A satellite's solar wing swings open on a hinge, and this pin then drops in to lock it without play. Distances are from the hinge's axis, along the pin.

- The wing's lug ends at 8 mm. Its 6.1 mm hole has a floor at about 5 mm, and its loaded side leans 4° to the pin's travel.
- The open wing rests against two stop screws, one at each of its hinges. The pin, pushing on the hole's loaded side, presses the wing against them.
- The fixed leaf guides the pin in a 6 mm bore from 10.5 to 17.7 mm. Behind that is a 6.75 mm bore up to a plug at 22.7 mm.
- The plug houses a coil spring, 4.5 mm outside and 3.6 mm inside, which pushes the pin in. A 3.2 mm hole leads out of the plug at 37 mm.
- Travel is 3.2 mm. Someone must be able to pull the pin back by hand from outside the plug.
- The wing's rebound loads the lock with 21 N m about the hinge.
- Vacuum, no oil. Twenty-four a year.

Rebound sets the material. The pin bears on the lug about 6.75 mm from the axis, so it takes 21,000 / 6.75 = 3.1 kN, 3.75 mm outside its guide. On a 5.96 mm diameter that bends it to about 560 MPa. I use 420 stainless of 600 MPa yield; the margin is thin, but the 6 mm bore allows no thicker pin.

It is turned, and nose and collar are ground. The nose tapers at 4° from 8.5 mm inward, to match the lug's leaning side, so the spring wedges out all play. At 4° the side load can't drive it back as long as friction exceeds 0.07. The tip stops at 5.2 mm, clear of the floor.

A 6.6 mm collar carries the spring and limits travel against the plug. Locked, it stays 0.3 mm off its step, so the wedge seats first. The 3 mm tail runs out to 43 mm, with a groove 2 mm wide for a hook.

The model, in CadQuery:

```python
"""Latch pin."""

from math import radians, tan
import cadquery as cq

PLAY = 0.04
LATCH_NOSE = 6
LATCH_STEP = 18
LATCH_COLLAR = 1.5
LATCH_TAPER = 4
LATCH_TAPER_FROM = 8.5
LATCH_TIP = 5.2
LATCH_TAIL = (3, 43)
LATCH_GROOVE = (2.2, 39, 41)


def turn(profile):
    """A body of revolution from a closed list of (diameter, z)."""
    half = cq.Workplane("XZ").polyline([(d / 2, z) for d, z in profile]).close()
    return half.revolve(360, (0, 0, 0), (0, 1, 0))


LATCH_POINT = (LATCH_NOSE - PLAY - 2 * (LATCH_TAPER_FROM - LATCH_TIP - 0.3) * tan(radians(LATCH_TAPER)), LATCH_TIP + 0.3)


def make_latch_pin():
    """Its z is the distance from the hinge's axis; a hook in the tail's groove pulls it to stow the wing."""
    nose, collar = LATCH_NOSE - PLAY, LATCH_STEP + LATCH_COLLAR
    (tail, end), (neck, z0, z1) = LATCH_TAIL, LATCH_GROOVE
    front = [(0, LATCH_TIP), (LATCH_POINT[0] - 0.6, LATCH_TIP), LATCH_POINT, (nose, LATCH_TAPER_FROM), (nose, LATCH_STEP), (LATCH_NOSE + 0.6, LATCH_STEP), (LATCH_NOSE + 0.6, collar)]
    return turn(front + [(tail, collar), (tail, z0), (neck, z0), (neck, z1), (tail, z1), (tail, end - 0.3), (tail - 0.6, end), (0, end)])


result = make_latch_pin()
```
